A control cabinet of about 75 kg stands on a steel deck and must be held clear of it on two runners, 150 mm either side of its middle. Taking the cabinet's front toe as zero, its 2 mm floor sheet reaches back to 656 mm and lies 30 mm above the deck, and M6 x 12 screws come down through 6.6 mm holes in it at 50 and 590 mm. Nothing can be reached from below the deck; yearly need is 600.

Solid 30 x 30 mm S235 bar does the whole job. It gives the 30 mm height without packing, welds directly to the deck and is thick enough for blind threads. The floor sheet takes 2 mm of each screw, so 10 mm goes into an M6 thread 12 mm deep, and the drill stops well inside the bar.

The bar is sawn to 646 mm. It starts flush with the cabinet's toe and ends 10 mm short of its back, so it doesn't touch what stands behind. The weight is spread over two long faces and needs no sum. Both threads are made in a jig before welding, since they must meet holes in a finished cabinet. That sets only the 540 mm between them, and the cabinet's holes leave each screw just 0.3 mm to any side. So both bars are screwed to one plate, drilled 300 x 540 mm, while they are welded to the deck.

The part in CadQuery (millimetres):

```python
"""Plinth, drawn along z from the cabinet's toe at z = 0; its top, with the threads, faces -Y."""

import math
import cadquery as cq

PEDESTAL_FRONT = 1106
PLINTH = 30
PLINTH_SCREW_Y = (500, 1040)
CABINET_TOE = 450
PITCH = {6: 1}
POINT = math.tan(math.radians(31))

PLINTH_L = PEDESTAL_FRONT - CABINET_TOE - 10


def tapped_hole(at, d, depth):
    """A blind tapped hole that goes in along +Y."""
    r = d / 2
    core = (d - PITCH[d]) / 2
    deep = depth + 2 * PITCH[d]
    return (
        cq.Workplane("XY", origin=at)
        .polyline([(0, 0), (r, 0), (r, depth), (core, depth), (core, deep), (0, deep + core * POINT)])
        .close()
        .revolve(360, (0, 0), (0, 1))
    )


result = cq.Workplane("XY").box(PLINTH, PLINTH, PLINTH_L, centered=(True, True, False))
for y in PLINTH_SCREW_Y:
    result = result.cut(tapped_hole((0, -PLINTH / 2, y - CABINET_TOE), 6, 12))
```
